The rear plate of a small walking robot's trunk joins its hip servos to its shoulders. Zero is the middle of the shoulder axis; z is up, sizes in mm.

- Two servos, 21 wide, lie on its front face with their shafts at x ±25, z -70. Each has a 6 mm boss there, and 1.7 mm case screws 7.5 to either side, 7 below and 28 above.
- An idler turns on each boss, 1.2 behind the servo's face. Below a shaft, stay within 16 of it.
- Shoulder brackets: M2 screws at x ±30.5, z 4 and -19; 2.5 mm dowels at x ±23, z 5 and -26.
- Electronics base: M2 screws at x ±30.5, z -2 and -25.
- Spacer: 2.6 mm screw at x 0, z -55.
- Top cover: underside at z 13, M2 screws at x ±37, 6 ahead of the front face.
- A cable liner, 34.2 x 9.5 with bevelled lower corners, passes at z -1.1 to 8.4.
- Each servo stalls at 0.98 N m.
- 2,000 a year.

The idlers leave 1.2 mm behind the servos, so the plate is 1 mm sheet, in 5052-H32, which folds well. Stall torque puts 980 / (4 x 19) = 13 N on each case screw, and 13 / (1.7 x 1) = 8 MPa on the edge of its hole. That is little for this alloy.

All the interfaces but one lie in a plane. The outline and most holes are cut by laser, and a single bend makes the top cover's flange. At 2,000 a year this avoids a die. The flange has two 4.25 mm holes for clinch nuts, drilled in a jig, since a flat-cut sheet has no drawn collars to tap.

The plate is 92 mm wide at the shoulders and narrows to 70 at the waist. Below z -64 it splits into two legs, each 20 wide, which end 10 below the shafts and so stay inside the permitted radius. The cable opening is 0.2 mm larger than the liner all round. The dowel holes are 2.7 mm, so the dowels set the position and the 2.4 mm screw holes don't.

The part in FreeCAD (millimetres):

```python
"""Back frame. Zero is the middle of the shoulder axis and z is up; the plate's front looks to +y, and its front face lies at y -16."""

import math

import FreeCAD as App
import Part
from FreeCAD import Vector

HIP_X = 25  # half the distance between the legs
WAIST = 70  # hip roll axes below the shoulder axis
SHEET, BEND_R, RELIEF, CORNER = 1, 1, 0.5, 1.5
WIDE = 2.4
CLEAR_26 = 2.9
COLLAR_H = 0.8  # how far the hole cutters run on past the inside of the sheet; this plate has no drawn collars
CLINCH_HOLE = 4.25
SHEAR_HOLE = 2.7
SERVO_L, SERVO_W, SERVO_H = 41, 21, 32
SERVO_NEAR = 10  # shaft from the end where the lead leaves
SERVO_MID = SERVO_L / 2 - SERVO_NEAR
FACE = SERVO_H / 2  # gear cover and bottom from the middle
CASE_CLEAR = 1.9
CASE_HOLES = [(SERVO_MID + x, y) for x in (-17.5, 17.5) for y in (-7.5, 7.5)]
PIVOT_D = 6
FRAME_W, FRAME_TOP, FRAME_SIDE = 92, 13, -34
WAIST_W, WAIST_Z = 2 * HIP_X + SERVO_W, -41
TONGUE_Z = -64
FRAME_SCREW_X, FRAME_SCREW_Z = 30.5, (4, -19)  # plate to shoulder brackets
CARRIER_SCREW_Z = (-2, -25)  # the electronics base has screws of its own
DOWEL_X = 23
DOWEL_Z = (5, -26)
SPACER_Z = -55
TOP_SCREW = (37, 10)
TOP_FLANGE = 10
LINER_T = 1.1
LEAD_WINDOW = [(8, 0), (16, 4), (16, 7.3)]  # half of the liner's bore, as (x, z)


def rounded(*points, r=CORNER):
    """A polygon with round corners; a third number on a point is its own radius."""
    corners = []
    for i, point in enumerate(points):
        x, y, radius = (*point, r)[:3]
        p = Vector(x, y, 0)
        if not radius:
            corners.append((p, None, p))
            continue
        before = (Vector(*points[i - 1][:2], 0) - p).normalize()
        after = (Vector(*points[(i + 1) % len(points)][:2], 0) - p).normalize()
        half = before.getAngle(after) / 2
        reach = radius / math.tan(half)
        middle = p + (before + after).normalize() * (radius / math.sin(half) - radius)
        corners.append((p + before * reach, middle, p + after * reach))
    edges = []
    for i, (start, middle, end) in enumerate(corners):
        edges.append(Part.LineSegment(corners[i - 1][2], start).toShape())
        if middle:
            edges.append(Part.Arc(start, middle, end).toShape())
    return Part.Face(Part.Wire(edges))


def twin(*points, r=CORNER):
    """The same, symmetric about its y axis."""
    return rounded(*points, *((-p[0], *p[1:]) for p in reversed(points) if p[0]), r=r)


def sheet(plane, face):
    """A flat piece of sheet behind the plane."""
    return face.extrude(Vector(0, 0, -SHEET)).transformed(plane.toMatrix())


def tab(width, length):
    """A plain flange with round outer corners."""
    return twin((width / 2, 0, 0), (width / 2, length))


def bores(plane, points, d, collar=COLLAR_H):
    """Cutters for holes through the sheet."""
    return [Part.makeCylinder(d / 2, SHEET + collar, Vector(x, y, -SHEET)).transformed(plane.toMatrix()) for x, y in points]


EDGE = SERVO_W / 2 - RELIEF  # half the width of a plate under a servo
# the plate's front face: its x runs to -x, its y up
FRONT = App.Placement(Vector(0, -FACE, 0), App.Rotation(Vector(-1, 0, 0), Vector(0, 0, 1), Vector(0, 1, 0), "XYZ"))
FRAME_ROOT = FRAME_TOP - SHEET - BEND_R
FRAME_HOLES = [(k * FRAME_SCREW_X, z) for k in (1, -1) for z in FRAME_SCREW_Z]
CARRIER_HOLES = [(k * FRAME_SCREW_X, z) for k in (1, -1) for z in CARRIER_SCREW_Z]
DOWELS = [(k * DOWEL_X, z) for k in (1, -1) for z in DOWEL_Z]
CHEST = [(FRAME_W / 2, FRAME_ROOT, 0), (FRAME_W / 2, FRAME_SIDE, 3), (WAIST_W / 2 - RELIEF, WAIST_Z + 1, 0.8)]


def top_flange():
    """The flange that carries the top cover."""
    section = Part.makePlane(FRAME_W, SHEET, Vector(-FRAME_W / 2, -FACE - SHEET, FRAME_ROOT))
    bend = section.revolve(Vector(0, -FACE + BEND_R, FRAME_ROOT), Vector(-1, 0, 0), 90)
    # the inside of the flange beyond that bend
    flange = FRONT * App.Placement(Vector(0, FRAME_ROOT + BEND_R, BEND_R), App.Rotation(Vector(1, 0, 0), 90))
    holes = [(k * TOP_SCREW[0], FACE - BEND_R - TOP_SCREW[1]) for k in (1, -1)]
    lip = bend.fuse(sheet(flange, tab(FRAME_W, TOP_FLANGE)))
    return lip.cut(bores(flange, holes, CLINCH_HOLE))


def lead_window(grow):
    """The window for the leads, so much larger all round."""
    bore = twin(*LEAD_WINDOW)
    return bore.makeOffset2D(grow) if grow else bore


side, foot = WAIST_W / 2 - RELIEF, -WAIST - SERVO_NEAR
frame = sheet(FRONT, twin(*CHEST, (side, foot, 2), (HIP_X - EDGE, foot, 2), (HIP_X - EDGE, TONGUE_Z, 4)))
frame = frame.fuse(top_flange()).removeSplitter()
cutters = bores(FRONT, FRAME_HOLES + CARRIER_HOLES, WIDE) + bores(FRONT, DOWELS, SHEAR_HOLE) + bores(FRONT, [(0, SPACER_Z)], CLEAR_26)
for x in (HIP_X, -HIP_X):
    cutters += bores(FRONT, [(x + v, u - WAIST) for u, v in CASE_HOLES], CASE_CLEAR) + bores(FRONT, [(x, -WAIST)], PIVOT_D + 0.3)
cutters.append(sheet(FRONT, lead_window(LINER_T + 0.2)))

result = frame.cut(cutters).removeSplitter()
Part.show(result)
```
